This is the fixed half of a folding joint in a drone's rotor arm, 1,600 a year. X runs outward along the arm from the fork's centre, Z up; the arm folds toward -Y by 100 degrees.

- Fork: a 32 mm bore from X 40 down to 18, with a 0.5 mm chamfer at its mouth, for a press fit. At X 35 a 4 mm key pin stands 1 mm into the bore from above, and a 4 mm locking pin enters from below.
- Moving half: butts at X 66 and turns on an upright pin at (66, -10), 6 mm with an M6 end below and an 8 mm head above. Its tongue, shim and springs fill Z -6.6 to 6.1.
- Locking nut: M42 x 2 on X 40 to 54. Beyond that it slides over us with a 39.8 mm bore.

Leads with 16 x 8 mm plugs pass through. The rotor lifts 157 N at X 568. Wet and dusty.

Everything but the hinge end is round about X, so I turn this part and mill the rest. It is 7075-T6, because thin walls carry thread, pin and bending together, and it is hard anodised against wear.

The spigot is 0.06 mm over the bore. A 4 mm pilot, slightly under size, goes in first, so the seat can still be turned until its keyway finds the pin. A 27 mm bore takes the leads. At the fork's face, 157 N x 0.528 m = 83 N·m gives 52 MPa, and about 61 MPa across the section at the pin holes. The edge of the locking pin's hole sees about three times the 52 MPa, or 156 MPa. Pressed into the fork's 42 mm boss, the spigot is also squeezed round about by some 80 MPa, which adds as much at that edge: 236 MPa in all, just under half the alloy's yield of some 500 MPa. The corner between spigot and shoulder lies just where the bending peaks, and left sharp it could start a crack. So it has a 0.4 mm radius, which goes into the 0.5 mm chamfer of the fork's bore.

Past the thread the body drops to 39.6 mm to clear the nut. Two ears, 13.2 mm apart, hold the tongue; the upper is bored 8 mm for the pin's head and the lower tapped M6. With the pin 10 mm off centre, a way of 22 x 12 mm fits beside it for the plugs. Knuckles of 6.5 mm radius meet the other half at 100 degrees and stop the fold.

CAD program (build123d, mm):

```python
"""Hinge seat."""

import math
from typing import NamedTuple
from build123d import *

PITCH = {3: 0.5, 4: 0.7, 5: 0.8, 6: 1}
LEAD = 0.5
FORK_FACE = 40
FORK_BORE_D = 32
FORK_BORE_FLOOR = 18
SEAT_PRESS = 0.06
SEAT_FILLET = 0.4  # between spigot and shoulder; it goes into the chamfer of the fork's bore
FOLD, BUTT, PIN_Y, KNUCKLE_R, KNUCKLE_FILLET = 100, 66, -10, 6.5, 4.2
KNUCKLE_ROOM = KNUCKLE_R * math.tan(math.radians(FOLD / 2))  # the knuckles meet the floors of their recesses at FOLD
EAR_Z = 6.6
EAR_SLOT_Y = 4
PIN_D = 6
PIN_HEAD_D = 8
PIN_Z = (-14.5, 13.5)
HINGE_D, HINGE_BORE_D, HINGE_WAY, HINGE_WAY_Y, HINGE_WAY_EDGE = 39.6, 27, (22, 12), 7.5, 0.8  # the leads' way lets an XT60 plug through
SEAT_PILOT_L = 4
SEAT_PIN_X = 35
SEAT_BORE_END = 47
DOWEL_D = 4
KEYWAY = (4.05, 1.3)
LOCK_D = 42
LOCK_END = 54
COLLAR_END = 80
HEAD_END = 172
UP, DOWN = Vector(0, 0, 1), Vector(0, 0, -1)


class Bore(NamedTuple):
    """A hole from its mouth. thread: the length tapped at d; fit: reamed or bored; lead: chamfer at the mouth."""
    at: tuple
    along: tuple
    d: float
    depth: float
    thread: float = 0
    pitch: float = 0
    fit: bool = False
    lead: float = 0

    @property
    def core(self):
        return round(self.d - self.pitch, 2)


def tapped(at, along, d, length, through=False, pitch=None):
    pitch = pitch or PITCH[d]
    return Bore(at, along, d, length if through else length + 3 * pitch, length, pitch)


def cut_holes(bores):
    """Takes the holes out of the part that is being built."""
    tools = []
    for b in bores:
        mouth = Plane(b.at, z_dir=b.along)
        tool = Solid.make_cylinder(b.core / 2, b.depth, mouth)
        if b.thread:
            tool = tool.fuse(Solid.make_cylinder(b.d / 2, b.thread, mouth))
        if b.lead:
            tool = tool.fuse(Solid.make_cone(b.d / 2 + b.lead, b.d / 2, b.lead, mouth))
        tools.append(tool)
    add(tools, mode=Mode.SUBTRACT)


def outline(points, plane=Plane.XY, radius=0):
    """A closed outline; a third number rounds that corner, radius the others."""
    with BuildSketch(plane) as sketch:
        with BuildLine():
            Polyline(*[p[:2] for p in points], close=True)
        make_face()
        for p in points:
            if r := p[2] if len(p) > 2 else radius:
                fillet(sketch.vertices().sort_by_distance((*p[:2], 0))[0], r)
    return sketch.sketch


def turned(outside, inside=(), axis=Axis.Z):
    """Revolves a section given as (diameter, place along the axis) points, both lists rising; a third number rounds that corner."""
    inside = inside or [(0, outside[0][1]), (0, outside[-1][1])]
    points = [(d / 2, z, *r) if axis == Axis.Z else (z, d / 2, *r) for d, z, *r in [*outside, *inside[::-1]]]
    revolve(outline(list(dict.fromkeys(points)), Plane.XZ), axis)


def knuckle_sketch(side):
    """A hinge half from above: its butt face, its knuckle and the flat on the folding side. side -1 is the seat."""
    flat, far = PIN_Y - KNUCKLE_R, HEAD_END + 1 if side > 0 else 0
    step = (COLLAR_END if side > 0 else LOCK_END, flat, KNUCKLE_FILLET)
    shoulder = [step, (step[0], -30), (far, -30)]
    with BuildSketch() as sketch:
        add(outline([(far, 30), (BUTT, 30), (BUTT, flat), *shoulder]))
        with Locations((BUTT, PIN_Y)):
            Circle(KNUCKLE_R)
        fillet(sketch.vertices().sort_by_distance((BUTT, PIN_Y + KNUCKLE_R, 0))[0], KNUCKLE_FILLET)
    return sketch.sketch


def way_sketch(x):
    with BuildSketch(Plane.YZ.offset(x)) as section:
        with Locations((HINGE_WAY_Y, 0)):
            SlotOverall(*HINGE_WAY, rotation=90)
    return section.sketch


def cut_way(end):
    """The leads' way from the butt face into the bore, chamfered at its mouth."""
    side = math.copysign(1, end - BUTT)
    extrude(way_sketch(BUTT), abs(end - BUTT), dir=(side, 0, 0), mode=Mode.SUBTRACT)
    loft([way_sketch(BUTT + side * HINGE_WAY_EDGE), offset(way_sketch(BUTT), HINGE_WAY_EDGE, mode=Mode.PRIVATE)], ruled=True, mode=Mode.SUBTRACT)


SEAT_START, LOCK_LEAD = FORK_BORE_FLOOR + LEAD, (LOCK_D - HINGE_D) / 2
SEAT_PILOT_D = FORK_BORE_D - 0.1
SEAT_WAY_END = SEAT_BORE_END - 1
SEAT_OUTSIDE = [
    (SEAT_PILOT_D - 2 * LEAD, SEAT_START), (SEAT_PILOT_D, SEAT_START + LEAD), (SEAT_PILOT_D, SEAT_START + SEAT_PILOT_L),
    (FORK_BORE_D + SEAT_PRESS, SEAT_START + SEAT_PILOT_L + LEAD), (FORK_BORE_D + SEAT_PRESS, FORK_FACE, SEAT_FILLET), (HINGE_D, FORK_FACE), (LOCK_D, FORK_FACE + LOCK_LEAD),
    (LOCK_D, LOCK_END - LOCK_LEAD), (HINGE_D, LOCK_END), (HINGE_D, BUTT + KNUCKLE_R + LEAD)]
SEAT_HOLES = [
    Bore((SEAT_START, 0, 0), (1, 0, 0), HINGE_BORE_D, SEAT_BORE_END - SEAT_START),
    Bore((BUTT, PIN_Y, HINGE_D / 2), DOWN, PIN_HEAD_D, HINGE_D / 2 - EAR_Z, fit=True),
    Bore((BUTT, PIN_Y, -HINGE_D / 2), UP, PIN_D + LEAD, HINGE_D / 2 + PIN_Z[0]),
    tapped((BUTT, PIN_Y, PIN_Z[0]), UP, PIN_D, -PIN_Z[0] - EAR_Z, through=True),
    Bore((SEAT_PIN_X, 0, -HINGE_D / 2), UP, DOWEL_D + 0.2, (HINGE_D - HINGE_BORE_D) / 2 + 1)]
KEYWAY_Z = FORK_BORE_D / 2 - KEYWAY[1]


def tongue_slot():
    with BuildSketch(Plane.YZ.offset(BUTT - KNUCKLE_ROOM)) as slot:
        with Locations((EAR_SLOT_Y - HINGE_D / 2, 0)):
            SlotCenterToCenter(HINGE_D, 2 * EAR_Z)
    return slot.sketch


def keyway_sketch():  # it finds the fork's key pin while the seat still turns on its pilot
    with BuildSketch(Plane.XY.offset(KEYWAY_Z)) as keyway:
        with Locations((SEAT_START, 0)):
            SlotCenterToCenter(2 * (SEAT_PIN_X + LEAD - SEAT_START), KEYWAY[0])
    return keyway.sketch


with BuildPart() as seat:
    turned(SEAT_OUTSIDE, axis=Axis.X)
    extrude(knuckle_sketch(-1), HINGE_D, both=True, mode=Mode.INTERSECT)
    extrude(tongue_slot(), HINGE_D, mode=Mode.SUBTRACT)
    extrude(keyway_sketch(), 2 * KEYWAY[1], mode=Mode.SUBTRACT)
    cut_way(SEAT_WAY_END)
    for hole in SEAT_HOLES:
        cut_holes([hole])

result = seat.part
```
